We need the slide that takes sorted workpieces from a conveyor down to a tray. They are 40 mm across, 25 high and weigh 14 to 200 g.

Datum: base plate's front edge and top, on the slide's centre line; y to the rear, z up. At the bottom it joins a flat stainless foot whose top is at z 1.5, free from y −20 to 13. It is flat there over a width of 38.5 mm, between the tray's sides, which stand up to z 13.5 and end at y 9. At the top it rests on a ledge 36 mm wide. The ledge slopes at 29° from (y 120, z 61) down 11 mm toward the front. Workpieces that aren't sorted out pass over the upper end, with their undersides at z 65.

A screw in the foot at y 90 must stay reachable with a hex key from above. Teachers also want to fix their own sensors along the left side, on M4 holes at 16 mm pitch. A cable duct, 43 mm high, runs along that side from 40 mm off the centre line. The slide gets scratched and wiped daily. 600 a year.

Pupils' workpieces will scrape this floor for years, so it should be bare stainless with no coating to wear off. I laser cut it from 1.5 mm 304 and fold it. The ledge gives the slope; at 29° anything with friction below 0.55 slides.

The floor is 118 mm long and overlaps the ledge by about 7 mm. The walls stand 41.5 mm apart inside and 10 mm high. Near the top they would get in the way of passing workpieces, so over the last 14.5 mm they run out level, about 3 mm below them.

At the bottom a lip, 20 mm long and 36 mm wide, is bent level to lie on the foot, where it can be spot welded. A slot of 50 x 5.5 mm in the floor lets the key through to the screw and is far too narrow to catch a workpiece.

The left wall turns out into a 14.5 mm flange with five 4.3 mm holes at 16 mm pitch. Its edge is turned down 9 mm, which stiffens it and leaves no sharp edge upward. The right wall has its laser-cut edge upward, where hands wipe, so I have all cut edges deburred and broken by about 0.3 mm on the flat blank, before it is folded. The program draws them sharp and carries this as a note.

CAD program (build123d, mm):

```python
"""Chute. y runs up the slope, and z = 0 is the top of the floor.

The origin, where the tops of floor and lip meet, lies at y 13, z 3 from the brief's datum.
All cut edges are deburred and broken by about 0.3 mm before folding; they are drawn sharp.
"""

from math import acos, cos, radians, sin, tan
from build123d import *

CLEAR = {3: 3.4, 4: 4.3}  # clearance holes by thread
SHEET = 1.5
RELIEF_W, RELIEF_PAST = 2, 1
RAIL_PITCH = 16
CHUTE_W = 44.5
CHUTE_SLOPE = 29
CHUTE_L, CHUTE_WALL, CHUTE_WALL_FROM, CHUTE_TAPER = 118, 10, 3, 14.5
CHUTE_FLANGE_W, CHUTE_FLANGE_FROM, CHUTE_SKIRT = 14.5, 16, 9
CHUTE_HOLES, CHUTE_HOLE_OUT = [31 + RAIL_PITCH * k for k in range(5)], 6.5
CHUTE_SLOT_AT, CHUTE_SLOT_L, CHUTE_SLOT_W = 70, 50, 5.5
LIP_L, LIP_W = 20, 36


def rounded(corners):
    """A face through corners (x, y), or (x, y, r) where a corner is rounded."""
    points = [Vector(c[0], c[1]) for c in corners]
    ends = []
    for k, (corner, p) in enumerate(zip(corners, points)):
        if len(corner) < 3 or not corner[2]:
            ends.append((p, None, p))
            continue
        a, b = (points[k - 1] - p).normalized(), (points[(k + 1) % len(points)] - p).normalized()
        half, r = acos(a.dot(b)) / 2, corner[2]
        ends.append((p + a * (r / tan(half)), p + (a + b).normalized() * (r / sin(half) - r), p + b * (r / tan(half))))
    edges = []
    for (start, middle, end), following in zip(ends, ends[1:] + ends[:1]):
        if middle is not None:
            edges.append(Edge.make_three_point_arc(start, middle, end))
        if (following[0] - end).length > 1e-6:
            edges.append(Edge.make_line(end, following[0]))
    face = Face(Wire(edges))
    return face if face.normal_at().Z > 0 else -face


def beside(line, t):
    """The line that runs t to the left of a line of corners (x, y, r), with concentric radii."""
    points = [Vector(c[0], c[1]) for c in line]
    lefts = [Vector(0, 0, 1).cross((b - a).normalized()) for a, b in zip(points, points[1:])]
    out = []
    for corner, p, a, b in zip(line, points, lefts[:1] + lefts, lefts + lefts[-1:]):
        q = p + (a + b) * (t / (1 + a.dot(b)))
        out.append((q.X, q.Y, corner[2] and corner[2] + (-t if a.cross(b).Z > 0 else t)))
    return out


def wall(line, t):
    """Corners of a wall of thickness t that lies to the left of the line."""
    return line + beside(line, t)[::-1]


def folded(points, t):
    """Section of sheet that lies to the left of the points and is bent at each of them."""
    turns = [(b[0] - a[0]) * (c[1] - b[1]) - (b[1] - a[1]) * (c[0] - b[0]) for a, b, c in zip(points, points[1:], points[2:])]
    radii = [0, *(2 * t if turn > 0 else t for turn in turns), 0]
    return rounded(wall([(*p, r) for p, r in zip(points, radii)], t))


def both_sides(half):
    """A line and its mirror image in x, from left to right."""
    return [(-c[0], *c[1:]) for c in half[::-1]] + half


half, bend = CHUTE_W / 2, CHUTE_WALL - 2 * SHEET
lip = (-LIP_L * cos(radians(CHUTE_SLOPE)), LIP_L * sin(radians(CHUTE_SLOPE)))
end = CHUTE_L - CHUTE_TAPER
with BuildPart() as part:
    with BuildSketch(Plane.XZ.offset(-CHUTE_WALL_FROM)):
        add(folded(both_sides([(half, -SHEET), (half, CHUTE_WALL)]), SHEET))
    extrude(amount=CHUTE_WALL_FROM - CHUTE_L)
    with BuildSketch(Plane.YZ):  # the walls run out level at the top, under the passing workpiece
        Polygon((CHUTE_L, SHEET), (CHUTE_L, CHUTE_WALL), (end, CHUTE_WALL), align=None)
    extrude(amount=CHUTE_W, both=True, mode=Mode.SUBTRACT)
    with BuildSketch(Plane.YZ):  # the left wall makes way for its flange
        Polygon((CHUTE_FLANGE_FROM - RELIEF_W, bend - RELIEF_PAST), (CHUTE_FLANGE_FROM, bend - RELIEF_PAST), (CHUTE_FLANGE_FROM, bend), (CHUTE_L, bend), (CHUTE_L, CHUTE_WALL), (CHUTE_FLANGE_FROM - RELIEF_W, CHUTE_WALL), align=None)
    extrude(amount=-CHUTE_W, mode=Mode.SUBTRACT)
    with BuildSketch(Plane.XZ.offset(-CHUTE_FLANGE_FROM)):
        skirt = SHEET - half - CHUTE_FLANGE_W
        add(folded([(skirt, CHUTE_WALL - CHUTE_SKIRT), (skirt, CHUTE_WALL - SHEET), (-half, CHUTE_WALL - SHEET), (-half, bend - SHEET)], SHEET))
    extrude(amount=CHUTE_FLANGE_FROM - end)
    with BuildSketch(Plane.YZ):  # the lip that is spot welded to the foot
        add(folded([(CHUTE_WALL_FROM + 1, 0), (0, 0), lip], SHEET))
    extrude(amount=LIP_W / 2, both=True)
    with BuildSketch():
        with Locations((0, CHUTE_SLOT_AT)):
            SlotOverall(CHUTE_SLOT_L, CHUTE_SLOT_W, rotation=90)
        with Locations(*[(-half - CHUTE_HOLE_OUT, y) for y in CHUTE_HOLES]):
            Circle(CLEAR[4] / 2)
    extrude(amount=CHUTE_WALL, both=True, mode=Mode.SUBTRACT)

result = part.part
```
